Please design the sliding jaw that carries a gripper's finger. Measure from the gripper's axis and the guide channel's floor, jaw closed. The channel is 10.2 wide, in hard anodised aluminium, with three grooves a side at heights 1.7, 4.7 and 7.7: 2.1 high at the wall, 15° flanks, 14.9 across their bottoms. It ends near radius 37.5. A fixed disc of radius 17 covers the centre from height 11 to 12.

A wedge moves the jaw 4 mm out as it rises 6.16. Its T-shaped hook leans inward at 33° from vertical, 6.2 wide and 2.9 thick on a 2.6 web, which is 3.25 long and joins an arm 6.2 wide; at floor height its outer face is at radius 19.0. The finger sits at 12.3 on two M3 screws at radii 20.3 and 32.3, with 5 mm sleeves 3.8 long. Loads are 500 N of lift with 25 N·m tilt and 20 N·m roll, and separately 10 N·m twist. Quantity: 1,600 a year, greased, dry air.

Hook and ribs slide under load, so the jaw is 16MnCr5: milled, broached for ribs and T-slot, case-hardened, then ground on its open flanks and finger seat and lapped between the ribs. The M3 threads, and the 0.5 mm walls between the inner sleeve seat and the step and between the outer seat and the jaw's outer end, are masked before carburising, as a case would leave them brittle.

The body is 10 wide and runs from radius 8 to 35.3, which keeps about 25 mm in the guide when open. Three ribs a side, 14.6 overall, share the load: about 21 MPa from the 25 N·m of tilt, 11 from the roll and 2 from the lift, so about 34 at the worst corner. Their flanks have 0.035 of play, less 0.013 for the channel's hard coat, and the corners at both ends are cut back 0.6 as a lead-in.

The T-slot is 7 wide and 3 deep with a 3 mm neck, which leaves the hook 0.05 on each working face. Broaching it soft is cheaper than cutting it hard, at the price of that play. Its mouth is widened so the hook can find it. The inner end drops to 10.8 to pass under the disc. The sleeve seats are 2 deep, with M3 thread below.

The model, in CadQuery:

```python
"""Base jaw."""

from math import cos, radians, sin, tan
import cadquery as cq

CHANNEL_W = 10.2
GROOVE_H = 2.1  # at the channel's wall
FLANK_ANGLE = 15
RIB_PITCH = 3
RIB_LEVELS = [1.7 + k * RIB_PITCH for k in range(3)]
FLANK_PLAY = 0.035  # on all twelve flanks, before the housing's hard coat, which takes 0.013 of it
JAW_W = 10
RIBS_W = 14.6
JAW_BOTTOM = 0.2
JAW_TOP = 12.3
JAW_STEP_TOP = 10.8  # the inner end runs under the top cover
JAW_INNER = 8
JAW_STEP = 17.3
JAW_OUTER = 35.3
JAW_EDGE = 0.4
FINGER_HOLES = (20.3, 32.3)
RIB_LEAD = 0.6
RIB_RELIEF = 0.45  # the flanks run out this far from the body
RIB_ROOT = 0.3
FINGER_THREAD = 8.2
SLEEVE_D = 5
SLEEVE_SEAT = 2
SLEEVE_EDGE = 0.2
WEDGE_ANGLE = 33
SLOT_FLOOR = 16
SLOT_ROOF = 13
LIP_FACE = 10.5
SLOT_W = 7
NECK_W = 3
SLOT_CORNER = 0.5
HOOK_LEAD = 0.5  # round the slot's mouth
TAP_DRILL = {3: 2.5, 4: 3.3, 5: 4.2}
PITCH = {2: 0.4, 3: 0.5, 4: 0.7, 5: 0.8}
DRILL_PAST = 3  # pitches that a blind hole is drilled past its thread
SLOPE = cq.Plane(
    origin=(0, 0, 0),
    xDir=(cos(radians(WEDGE_ANGLE)), 0, sin(radians(WEDGE_ANGLE))),
    normal=(-sin(radians(WEDGE_ANGLE)), 0, cos(radians(WEDGE_ANGLE))),
)  # z runs up the hook, x is square to it


def groove_flank(level, way, y):
    """The height of a groove's upper (way 1) or lower (way -1) flank, y from the channel's middle."""
    return level + way * (GROOVE_H / 2 - (y - CHANNEL_W / 2) * tan(radians(FLANK_ANGLE)))


def rib_flank(level, way, y):
    return groove_flank(level, way, y) - way * FLANK_PLAY


def both_sides(half):
    return half + [(-y, z) for y, z in reversed(half)]


def jaw_section():
    """Three ribs a side; each stands on a straight neck."""
    side, neck, tip = JAW_W / 2, JAW_W / 2 + RIB_RELIEF, RIBS_W / 2
    ribs = [(y, rib_flank(level, way, max(y, neck))) for level in RIB_LEVELS for way in (-1, 1) for y in (tip, neck, side)[::way]]
    return both_sides([(side, JAW_BOTTOM), *ribs, (side, JAW_TOP - JAW_EDGE), (side - JAW_EDGE, JAW_TOP)])


def slot_outline():
    """The jaw's T-slot, seen along the hook, with the recess before its lips."""
    half = [(0, SLOT_W / 2), (LIP_FACE, SLOT_W / 2), (LIP_FACE, NECK_W / 2), (SLOT_ROOF, NECK_W / 2), (SLOT_ROOF, SLOT_W / 2), (SLOT_FLOOR, SLOT_W / 2)]
    return [(x, -y) for x, y in half] + half[::-1]


def on_slope(place, z):
    """The radius at which a sloping face of hook or slot passes a height."""
    return (place - z * sin(radians(WEDGE_ANGLE))) / cos(radians(WEDGE_ANGLE))


def jaw_plan():
    """The jaw from above; the corners of its ribs are cut off, as a lead-in."""
    tip = RIBS_W / 2
    half = [(JAW_OUTER, tip - RIB_LEAD), (JAW_OUTER - RIB_LEAD, tip), (JAW_INNER + RIB_LEAD, tip), (JAW_INNER, tip - RIB_LEAD)]
    return half + [(x, -y) for x, y in reversed(half)]


def drill_depth(size, thread):
    return thread + DRILL_PAST * PITCH[size]


def finger_hole(size):
    """What is taken out below z = 0 for a blind metric thread with its tap hole and sleeve seat."""
    sleeve, thread, drill = SLEEVE_D / 2, size / 2, TAP_DRILL[size] / 2
    depth = drill_depth(size, FINGER_THREAD)
    profile = [
        (0, 0),
        (sleeve + SLEEVE_EDGE, 0),
        (sleeve, -SLEEVE_EDGE),
        (sleeve, -SLEEVE_SEAT),
        (thread, -SLEEVE_SEAT),
        (thread, -FINGER_THREAD),
        (drill, -FINGER_THREAD),
        (drill, -depth),
        (0, -depth - drill / tan(radians(140 / 2))),
    ]
    return cq.Workplane("XZ").polyline(profile).close().revolve(360, (0, 0, 0), (0, 1, 0))


# Ribbed bar with rounded rib roots
jaw = (
    cq.Workplane("YZ", origin=(JAW_INNER, 0, 0))
    .polyline(jaw_section())
    .close()
    .extrude(JAW_OUTER - JAW_INNER)
    .edges("|X")
    .edges(
        cq.selectors.BoxSelector(
            (JAW_INNER, -JAW_W / 2 - 0.01, JAW_BOTTOM + RIB_ROOT),
            (JAW_OUTER, JAW_W / 2 + 0.01, JAW_STEP_TOP),
        )
    )
    .fillet(RIB_ROOT)
)
jaw = jaw.intersect(cq.Workplane("XY").polyline(jaw_plan()).close().extrude(JAW_TOP))

# Step under the top cover
jaw = jaw.cut(
    cq.Workplane("XY", origin=(0, 0, JAW_STEP_TOP))
    .box(2 * JAW_STEP, RIBS_W, JAW_TOP, centered=(True, True, False))
)

# Oblique T-slot for the wedge's hook, with a lead-in round its mouth
slot = (
    cq.Workplane(SLOPE)
    .workplane(offset=-JAW_OUTER)
    .polyline(slot_outline())
    .close()
    .extrude(2 * JAW_OUTER)
    .edges(cq.selectors.ParallelDirSelector(SLOPE.zDir))
    .filter(lambda e: e.Center().x > 0.1 and abs(e.Center().y) > NECK_W)
    .fillet(SLOT_CORNER)
)
jaw = jaw.cut(slot)
inner, outer = on_slope(SLOT_ROOF, JAW_STEP_TOP) + 0.1, on_slope(SLOT_FLOOR, JAW_STEP_TOP) + HOOK_LEAD
mouth = cq.Sketch().rect(outer - inner, SLOT_W + 2 * HOOK_LEAD).vertices().fillet(1)
jaw = jaw.cut(
    cq.Workplane("XY", origin=((inner + outer) / 2, 0, JAW_STEP_TOP))
    .placeSketch(mouth)
    .extrude(-0.9, taper=45)
)

# Finger threads with sleeve seats
for x in FINGER_HOLES:
    jaw = jaw.cut(finger_hole(3).translate((x, 0, JAW_TOP)))

result = jaw
```
